If the controller fails, a robot's turning column must be caught at the end of its swing. Your part projects from the column and hits a polyurethane pad on the fixed base, from either side.

The part is held in a ductile iron lug of the column, whose underside is the datum. The lug is 46 mm wide and at least 43 deep where your part sits, and may be bored to suit. The pad spans 6 to 26 mm below the datum. The foot that carries it passes 28 below, and nothing may touch that.

The worst blow is 29 kN sideways, at the middle of the pad. Keep the pressure at the mouth of the bore under 250 MPa, or the iron gives. The part has to come out again if it is ever bent, and the lug is open from below only. Quantity: 300 a year.

A plain round pin meets the pad alike from both sides and needs only a reamed hole. I make it 25 mm thick, with 36 in the lug and 26 free, so it reaches the pad's far edge and passes the foot by 2 mm.

The blow acts 16 mm from the lug: 29,000 × 16 / 1,534 = 302 MPa of bending, which quenched and tempered 42CrMo4 stands. At the mouth of the bore the pressure is 29,000 / (25 × 36) × (4 + 6 × 16 / 36) = 215 MPa. With only 26 mm sunk it would be 343, and the iron would give.

It is turned 0.04 over the bore and pressed in; 1 mm chamfers start it. An M12 thread in the free end, 12 deep, takes a puller. Its drilled hole ends about 9 mm short of the lug, so the most loaded section stays solid.

A smaller thread wouldn't do. The fit grips with about 100 MPa, so at a friction of 0.12 the pin takes 100 × π × 25 × 35 × 0.12 = 33 kN to draw, and more once it is bent. An M8 screw bears 21 kN in class 8.8 and barely 35 in 12.9. An M12 screw of class 10.9 bears 70 kN, so the puller needs one of that class.

The part in build123d (millimetres):

```python
"""Stop dog, drawn upside down: z = 0 is the lug's underside, and the free end points up."""

from collections import namedtuple
from math import radians, tan
from build123d import *

STOCK = 3  # on cast faces that are machined
LEAD_IN = 0.5
PRESS = 0.04  # on a stop pin in its reamed hole
PITCH = {3: 0.5, 4: 0.7, 5: 0.8, 6: 1, 8: 1.25, 10: 1.5, 12: 1.75, 16: 2}
O_RING_SEAT = 1.5
DOG = 25
DOG_SUNK = 36
DOG_FREE = 26
CUT = Mode.SUBTRACT
Bore = namedtuple("Bore", "name places steps kind cored pitch", defaults=["drill", 0, 0])  # steps: (diameter, depth)
Flat = namedtuple("Flat", "name plane outline")
Slot = namedtuple("Slot", "name plane length width depth")  # round-ended, along the x of its plane


def tapped(name, places, size, depth, through=False, pitch=0):
    return Bore(name, places, [(size, depth)], "tap through" if through else "tap", pitch=pitch or PITCH[size])


def tap_drill(bore):
    """Diameter and full depth of the hole under a blind thread."""
    size, depth = bore.steps[-1]
    return round(size - bore.pitch, 2), depth + 2 * bore.pitch


def has_lead_in(steps, k):
    deep = steps[k][1] - (steps[k - 1][1] if k else 0) > O_RING_SEAT
    return deep and (k == 0 or steps[k - 1][0] - steps[k][0] >= 18)


def bore_outline(bore):
    points, top = [(0, 1)], 0
    for k, (d, depth) in enumerate(bore.steps):
        edge = LEAD_IN if bore.kind == "seat" and has_lead_in(bore.steps, k) else 0
        points += [(d / 2 + edge, -top if k else 1)]
        if edge:
            points += [(d / 2 + edge, 0)] * (k == 0) + [(d / 2, -top - edge)]
        points += [(d / 2, -depth)]
        top = depth
    if bore.kind == "tap":
        d, depth = tap_drill(bore)
        points += [(d / 2, -top), (d / 2, -depth)]
    point = d / 2 * tan(radians(20)) if bore.kind in ("tap", "ream") else 0
    return points + [(0, -depth - point)]


def polygon(points, radius=0):
    if sum(a[0] * b[1] - a[1] * b[0] for a, b in zip(points, points[1:] + points[:1])) < 0:
        points = points[::-1]
    with BuildSketch() as outline:
        with BuildLine():
            Polyline(*points, close=True)
        make_face()
        if radius:
            fillet(outline.vertices(), radius)
    return outline.sketch


def oblong(length, width):
    with BuildSketch() as outline:
        SlotOverall(length, width)
    return outline.sketch


def turned(profile, places=(Location(),), mode=Mode.ADD):
    """Revolves (radius, z) or (radius, z, corner radius) about the z of each place."""
    with BuildPart() as body:
        with BuildSketch(Plane.XZ) as section:
            add(polygon([point[:2] for point in profile]))
            for r, z, *corner in profile:
                if corner:
                    fillet(section.vertices().sort_by_distance((r, z, 0))[0], *corner)
        revolve(axis=Axis.Z)
    add([place * body.part for place in places], mode=mode)


def prism(outline, start, end, place=Location(), mode=Mode.ADD):
    extrude(place * Pos(0, 0, start) * outline, end - start, dir=Plane(place).z_dir, mode=mode)


def machine(*features):
    for feature in features:
        if isinstance(feature, Flat):
            prism(feature.outline, 0, 2 * STOCK, feature.plane, CUT)
        elif isinstance(feature, Slot):
            prism(oblong(feature.length, feature.width), -feature.depth, 1, feature.plane, CUT)
        else:
            turned(bore_outline(feature), feature.places, CUT)


def dog_section():
    r = (DOG + PRESS) / 2
    return [(0, -DOG_SUNK), (r - 1, -DOG_SUNK), (r, 1 - DOG_SUNK), (r, DOG_FREE - 1), (r - 1, DOG_FREE), (0, DOG_FREE)]


def puller_thread(end):
    return tapped("puller thread", [Pos(0, 0, end)], 12, 12)


with BuildPart() as dog:
    turned(dog_section())
    machine(puller_thread(DOG_FREE))

result = dog.part
```
